For 400 taps a year we want a handle in an old style, bright like the brass round it, that wet fingers can turn.

It sits on a vertical spindle; measure everything down from the spindle's top. The spline has 20 teeth, 7.6 mm over the tips and 6.6 mm at the root, and is 15 mm long. A groove 6 mm in diameter and 3.4 mm wide is centred 6 mm down. A fixed cover with a 16.5 mm hole ends 15 mm down and must not be touched.

The spindle turns 90° with 1 N m, and users may push to 6 N m against its stops. Allow 20 N at most under each of two fingers. The wall is 50 mm behind the axis, and fingers need 15 mm in front of it at any angle. The handle must not lift off, and a plumber must be able to remove it.

Two fingers at 20 N must make 1 N m, so each needs at least 25 mm of arm. A four-armed cross with a 66.5 mm span puts them about 29 mm out, at 17 N each, and leaves 16.75 mm to the wall.

It is sand cast in CC754S brass and polished. The mould parts at the arms' widest line, and the hub tapers 6° to draw. Reckoned as only 6.5 mm wide, two arms 9.5 mm thick see under 45 MPa at 6 N m: 3000 / (9.5 × 6.5² / 6).

The socket is drilled 6.8 mm, 13.5 mm deep, and broached for 11 mm with 0.1 mm play. The spindle stops at the end of the teeth, which holds the hub 4 mm above the cover; the last 2.5 mm takes broaching chips.

An M3 cross hole 5 mm above the hub's underside meets the groove. Its set screw stops the handle lifting, and its mouth lies between two arms, where a key reaches it.

The part in CadQuery (millimetres):

```python
"""Handle: the origin is the underside of the hub, 11 mm below the spindle's top, and z points up."""

import math
import cadquery as cq

SPLINE_D, SPLINE_ROOT, TEETH = 7.6, 6.6, 20  # the usual 20-tooth tap spline
BREAK = 0.3  # on machined edges
SPAN, ARM_T, ARM_W, ARM_FLAT, TIP_BULGE, ROOT_ROUND, EDGE_ROUND = 66.5, 9.5, 8.5, 6.5, 3, 6, 1.2
HUB_H, HUB_D, HUB_DRAFT = 9.5, 13.2, 6
SOCKET_DRILL, SOCKET_DEEP, BROACH_DEEP, SPLINE_PLAY = 6.8, 13.5, 11, 0.1  # the spindle seats on the end of the teeth
SOCKET_SINK = 8.2  # leads the broach and the spindle in
SCREW_D = 3
SCREW_SINK, SCREW_Z, SCREW_ANGLE = 3.6, 5, -45  # the countersunk mouth of its hole, midway between two arms
HUB_AT_SCREW = HUB_D / 2 + SCREW_Z * math.tan(math.radians(HUB_DRAFT))


def polar(r, angle):
    return r * math.cos(math.radians(angle)), r * math.sin(math.radians(angle))


def serration(play=0):
    """The corners of the spline's section."""
    return [polar(((SPLINE_ROOT if k % 2 else SPLINE_D) + play) / 2, SCREW_ANGLE + k * 180 / TEETH) for k in range(2 * TEETH)]


def barrel_outline(plane, wide, flat):
    """Flat above and below, bulging at both ends: an arm's section, and its side view."""
    return (
        cq.Workplane(plane)
        .moveTo(-flat / 2, -ARM_T / 2)
        .lineTo(flat / 2, -ARM_T / 2)
        .threePointArc((wide / 2, 0), (flat / 2, ARM_T / 2))
        .lineTo(-flat / 2, ARM_T / 2)
        .threePointArc((-wide / 2, 0), (-flat / 2, -ARM_T / 2))
        .close()
    )


def handle_casting():
    middle = HUB_H + ARM_T / 2

    def from_axis(edge):
        return math.hypot(edge.Center().x, edge.Center().y)

    def on_rim(edge):
        flat_face = abs(edge.Center().z - middle) > ARM_T / 2 - 0.01
        return flat_face or from_axis(edge) > SPAN / 2 - TIP_BULGE / 2

    bar = (
        barrel_outline("YZ", ARM_W, ARM_FLAT)
        .extrude(SPAN, both=True)
        .intersect(barrel_outline("XZ", SPAN, SPAN - 2 * TIP_BULGE).extrude(ARM_W, both=True))
        .translate((0, 0, middle))
    )
    casting = bar.union(bar.rotate((0, 0, 0), (0, 0, 1), 90))
    casting = casting.edges().filter(lambda e: from_axis(e) < ARM_W).fillet(ROOT_ROUND)
    casting = casting.edges().filter(on_rim).fillet(EDGE_ROUND)
    hub = cq.Workplane("XY").circle(HUB_D / 2).extrude(HUB_H + 2, taper=-HUB_DRAFT)
    return casting.union(hub)


handle = handle_casting().faces("<Z").edges().chamfer(BREAK)
handle = (
    handle.copyWorkplane(cq.Workplane(cq.Plane(origin=(0, 0, 0), xDir=(1, 0, 0), normal=(0, 0, -1))))
    .cskHole(SOCKET_DRILL, SOCKET_SINK, 90, SOCKET_DEEP)
)
handle = handle.cut(cq.Workplane("XY").polyline(serration(SPLINE_PLAY)).close().extrude(BROACH_DEEP))

screw_plane = cq.Plane(
    origin=(*polar(HUB_AT_SCREW, SCREW_ANGLE), SCREW_Z),
    xDir=(0, 0, -1),
    normal=(*polar(1, SCREW_ANGLE), 0),
)
# the hub widens upwards, so the mouth is cleared outwards too
handle = handle.cut(cq.Workplane(screw_plane).circle(SCREW_SINK / 2).extrude(SCREW_SINK))
handle = handle.copyWorkplane(cq.Workplane(screw_plane)).cskHole(SCREW_D, SCREW_SINK, 90, HUB_AT_SCREW)

result = handle
```
